A swivel caster has to stand through a hole in a robot's floor plate, and this piece carries it from above. Take the caster's swivel axis at the plate's top face as datum, x outward, y ahead.

The caster's top plate is 46 mm square, with four M5 threads on a 34 mm square, and must seat 57 mm above the datum. Its wheel trails the swivel axis by 20 mm and sweeps a radius of 59 mm all round. The floor plate has a 122 mm hole there and M5 threads at x = ±80, y = 0. A bumper wall curves round the corner with a radius of 89 mm about x = 12, y = 13.5. A motor driver hangs 90 mm above the datum.

If the laden robot rocks back, one caster takes 400 N. Indoors, dry; left and right must use the same piece. 4,000 a year.

The load has to bridge a turning wheel, so the shape is a hat: a top, two legs and two feet, bent from one laser-cut strip 50 mm wide. The legs stand 63 mm from the axis inside, which leaves the wheel 4 mm.

The top settles the thickness. It is loaded most when the wheel points sideways: the 400 N then acts 20 mm off the axis, and the nearer of the two legs, whose middles are 129 mm apart, takes 262 N. At the nearer row of caster screws, 47.5 mm from that leg's middle, this makes 12.4 N m. Two 5.5 mm holes leave 39 mm of width, so 3 mm steel sees about 210 MPa. At 2 mm it would be 480 MPa, past the yield of S355.

The feet reach 89 mm out, with one hole each at 80 mm. Their corners are rounded to 10 mm, which keeps them 6 mm from the bumper wall where square ones would have 3. The piece is symmetrical and so fits either side. It is powder coated.

The part in build123d (millimetres):

```python
"""Caster bracket."""

import math
from build123d import *

Z = Vector(0, 0, 1)
SIDES = (-1, 1)  # left, right
CLEAR = {3: 3.4, 4: 4.5, 5: 5.5, 6: 6.6, 8: 9}  # ISO 273
PLATE_Z = 35
PLATE_T = 5
PLATE_TOP = PLATE_Z + PLATE_T
CASTER_TOP = 97
CASTER_HOLES = 34
CASTER_ROOM = 61
CASTER_FOOT = 80
BRACKET_T = 3


def rod(d, start, way, length, mode=Mode.ADD, draft=0):
    """A round boss or hole in the piece that is being built; with draft it widens along its way."""
    place = Plane(Vector(start), z_dir=way)
    end = d / 2 + length * math.tan(math.radians(draft))
    add(Solid.make_cone(d / 2, end, length, place) if draft else Solid.make_cylinder(d / 2, length, place), mode=mode)


def bore(d, start, way, length, draft=0):
    rod(d, start, way, length, Mode.SUBTRACT, draft)


def grid(centre, dx, dy):
    return [(centre[0] + i * dx / 2, centre[1] + j * dy / 2) for j in SIDES for i in SIDES]


def folded(points, t):
    """The section of a sheet from its middle line, with square bends of one thickness inside."""
    line = [Vector(p) for p in points]
    normals = [Z.cross(b - a).normalized() * (t / 2) for a, b in zip(line, line[1:])]
    shifts = [normals[0], *(a + b for a, b in zip(normals, normals[1:])), normals[-1]]
    face = Face(Wire.make_polygon([p - n for p, n in zip(line, shifts)] + [p + n for p, n in zip(line, shifts)][::-1]))
    for k in range(1, len(line) - 1):
        inward = shifts[k] * math.copysign(1, normals[k - 1].cross(normals[k]).Z)
        for corner, r in ((line[k] + inward, t), (line[k] - inward, 2 * t)):
            face = face.fillet_2d(r, [face.vertices().sort_by_distance(corner)[0]])
    return face


def hat(half, high, reach, t):
    """The section of a bridge with two feet; half and high are inside."""
    right = [(half + t / 2, high + t / 2), (half + t / 2, t / 2), (reach, t / 2)]
    return folded([(-x, z) for x, z in right[::-1]] + right, t)


reach, wide = CASTER_FOOT + 9, 50
with BuildPart() as bracket:
    with BuildSketch(Plane.XZ):
        add(hat(CASTER_ROOM + 2, CASTER_TOP - PLATE_TOP, reach, BRACKET_T))
    extrude(amount=wide / 2, both=True)
    fillet([e for e in bracket.edges().filter_by(Axis.Z) if abs(e.center().X) > reach - 1], 10)
    for x, y in grid((0, 0), CASTER_HOLES, CASTER_HOLES):
        bore(CLEAR[5], (x, y, 0), Z, CASTER_TOP)
    for s in SIDES:
        bore(CLEAR[5], (s * CASTER_FOOT, 0, 0), Z, BRACKET_T)

result = bracket.part
```
